Each rear wheel of a delivery robot has a holding brake inside its hub. The brake's field body slides on a keyed shaft, and its air gap must be set on the bench and reset as it wears.

- Shaft 20.02 mm; the key is 6 mm wide, its top 12.5 mm from the shaft's axis, and is fitted first.
- In order along the shaft: a fixed hub face of 32 mm diameter, the field body, 17 mm long, and a retaining ring. Hub face and ring are 18 mm apart.
- The gap is nominally 0.3 mm. The body must shift 0.5 mm either way in steps of 0.1 mm, and never be loose.
- The turning armature surrounds the outer end with a 36 mm bore.
- Brake torque goes through the key, not through this part.
- Dry, closed hub.
- 120 brakes a year.

Hub face and ring leave 1 mm beside the field body. I split it into two equal packs of 0.5 mm, one at each end. Each is five loose leaves of 0.1 mm stainless steel. Moving one leaf across shifts the body by 0.1 mm and keeps the stack full; moving all five gives the 0.5 mm either way.

The bore is 20.3 mm. A notch 6.4 mm wide, reaching 12.8 mm from the axis, lets a leaf pass over the key with 0.2 mm at each side. The outside is 30 mm, so the pack lies wholly on the hub face and stays 3 mm clear of the armature. That leaves 1.8 mm of metal at the notch's corners. The leaves are laser-cut singly from 0.1 mm strip and deburred, which needs no tool; cut from laminated stock, they would weld together at their edges.

CAD program (CadQuery, mm):

```python
"""Brake shim. A pack of five leaves on each side of the brake's magnet; moving one leaf across changes the air gap by 0.1.

The wheel's outer cover carries the armature, and its flange seats on the rim's face. With the cover off, the gap is the depth from the rim's face
to the magnet (the field body), less the armature's height over that flange: a depth gauge reads both."""

import cadquery as cq

STATOR_BORE = 20
KEY_W = 6
SHIM_D = 30
SHIM_T = 0.5

key = cq.Workplane("XY").box(STATOR_BORE / 2 + 2.8, KEY_W + 0.4, SHIM_T, centered=(False, True, False))

shim = (
    cq.Workplane("XY")
    .circle(SHIM_D / 2)
    .circle((STATOR_BORE + 0.3) / 2)
    .extrude(SHIM_T)
    .cut(key)
)

result = shim
```
